This housing joins a hydraulic motor to a slurry pump and carries the shaft between them, in oil. Datum: the pump casing's top face, z toward the motor, x toward the robot's rear.

- Casing: 80 mm bore, 24 deep to the slurry; four M8 screws on a 132 mm circle, the first at 15° from x.
- Motor: face at z 97; pilot 80 mm, up to 7.5 long; four M8 bolts on a 100 mm circle, the first at 45° from x.
- Bearings: a 30205, its 52 mm cup with its back at z 12; a 6007 (62 mm) at z 68 to 82. The shaft goes in from the motor's end.
- Face seal: a still ring, 40 mm, at z -6 to 1.5, fitted from below; its turning part is 41 mm.
- Thrust: about 2 kN toward the pump.
- The oil must be filled and checked from outside.
- 8 m of sandy water; 60 a year.

Everything lies on one axis, so the housing is turned from S235 bar.

The bores step down from the motor's end: 80 for the pilot, 62 for the upper bearing, 52 for the tapered cup. Cup and shaft can then go in from above. The thrust presses the cup onto its shoulder: 2,000 N on about 460 mm², or 4.3 MPa. The seal's ring has its own 40 mm bore from below, with a 46 mm room for the turning part.

The lower spigot ends 1 mm short of the slurry and has an O-ring. At the top, a groove round the pilot seals against the motor's face, so the pilot's length doesn't matter.

Between a 148 mm lower flange and a 118 mm upper one, the waist is 88 mm. That gives room for the lower screws and leaves 13 mm of wall. An R1/4 plug at z 57 sets the oil level above the tapered bearing. The upper bearing starts at z 68, over the oil, and is fed by what the turning shaft throws up.

The part in CadQuery (millimetres):

```python
"""Pump housing; z = 0 lies 88 below the casing's top face. The face seal sits in its foot. Two bearings run above it, the lower in oil, which is filled and checked at the plug, and the upper in its splash; the lower one, with tapered rollers, takes the impeller's thrust, which keeps it seated.
An O-ring round the motor's pilot seals against its flange."""

import cadquery as cq

CLEAR = {3: 3.4, 4: 4.5, 5: 5.5, 6: 6.6, 8: 9, 10: 11, 12: 13.5, 16: 17}
G14 = 13.157
O_GROOVE_W = 3.2
O_GAP = 2
B30205 = (25, 52, 16.25)
B6007 = (35, 62, 14)
LINER_T = 8
VOLUTE_ROOM = 56
PAD_Z = 88
VANE_H = 40
SHROUD_T = 8
HOUSING_TOP, HOUSING_SPIGOT, HOUSING_PCD, PUMP_BEARINGS, OIL_LEVEL = 185, 80, 132, (100, 156), 145
PISTON_PILOT = 80
PISTON_PCD = 100
PISTON_PILOT_DEPTH = 8


def half_section(points):
    """The section of a round piece through (r, z) or (r, z, chamfer), to be revolved about z."""
    out = []
    for before, here, after in zip([points[-1], *points], points, [*points[1:], points[0]]):
        if len(here) > 2:
            p = cq.Vector(*here[:2])
            for q in (before, after):
                corner = p + (cq.Vector(*q[:2]) - p).normalized() * here[2]
                out.append((corner.x, corner.y))
        else:
            out.append(here)
    return cq.Workplane("XZ").polyline(out).close()


def groove_d(bore):
    return bore - 2 * O_GAP


def spigot(bore, low, groove, high):
    """The side of a spigot with its O-ring's groove, going up."""
    r, floor, z0, z1 = bore / 2 - 0.02, groove_d(bore) / 2, groove - O_GROOVE_W / 2, groove + O_GROOVE_W / 2
    return [(r, low, 1), (r, z0), (floor, z0), (floor, z1), (r, z1), (r, high)]


IMPELLER_Z = LINER_T + 1  # the vanes' gap over the liner
IMPELLER_BACK = IMPELLER_Z + VANE_H + SHROUD_T
HOUSING_FLANGE, WAIST_D, MOTOR_SEAT_T = 12, 88, 16
HOUSING_LOW, HOUSING_RING_Z, HOUSING_PILOT_Z = LINER_T + VOLUTE_ROOM + 1, 78, HOUSING_TOP - PISTON_PILOT_DEPTH
SEAL_ROOM_D, SEAL_D, SEAT_Z, SEAT_L = 46, 40, IMPELLER_BACK + 25, 7.5  # a 25 mm bellows seal with its G60 seat

(low, high), seat, upper, pilot = PUMP_BEARINGS, B30205[1] / 2, B6007[1] / 2, HOUSING_PILOT_Z
body = half_section([
    (SEAL_ROOM_D / 2, HOUSING_LOW, 1),
    *spigot(HOUSING_SPIGOT, HOUSING_LOW, HOUSING_RING_Z, PAD_Z),
    (74, PAD_Z),
    (74, PAD_Z + HOUSING_FLANGE, 1),
    (WAIST_D / 2, PAD_Z + HOUSING_FLANGE),
    (WAIST_D / 2, HOUSING_TOP - MOTOR_SEAT_T),
    (59, HOUSING_TOP - MOTOR_SEAT_T),
    (59, HOUSING_TOP, 1),
    (PISTON_PILOT / 2 + O_GROOVE_W, HOUSING_TOP),
    (PISTON_PILOT / 2 + O_GROOVE_W, HOUSING_TOP - O_GAP),
    (PISTON_PILOT / 2 + 0.02, HOUSING_TOP - O_GAP, 0.3),
    (PISTON_PILOT / 2 + 0.02, pilot),
    (upper, pilot, 1),
    (upper, high - 1),
    (seat, high - 1, 1),
    (seat, low),
    (seat - 3, low),
    (seat - 3, low - 6),
    (16, low - 6),
    (16, SEAT_Z + SEAT_L),
    (SEAL_D / 2, SEAT_Z + SEAT_L),
    (SEAL_D / 2, SEAT_Z + 0.5, 1),
    (SEAL_ROOM_D / 2, SEAT_Z + 0.5),
]).revolve(360, (0, 0, 0), (0, 1, 0))

housing_plug = (
    cq.Workplane("YZ", origin=(WAIST_D / 2 - 0.6, 0, OIL_LEVEL))
    .circle(G14 / 2)
    .extrude(WAIST_D / 4, both=True)
    .rotate((0, 0, 0), (0, 0, 1), 30)
)
housing_bolts = (
    cq.Workplane("XY", origin=(0, 0, PAD_Z))
    .polarArray(HOUSING_PCD / 2, 15, 360, 4)
    .circle(CLEAR[8] / 2)
    .extrude(HOUSING_FLANGE)
)
piston_bolts = (
    cq.Workplane("XY", origin=(0, 0, HOUSING_TOP))
    .polarArray(PISTON_PCD / 2, 45, 360, 4)
    .circle(8 / 2)
    .extrude(-MOTOR_SEAT_T)
)

result = body.cut(housing_plug).cut(housing_bolts).cut(piston_bolts)
```
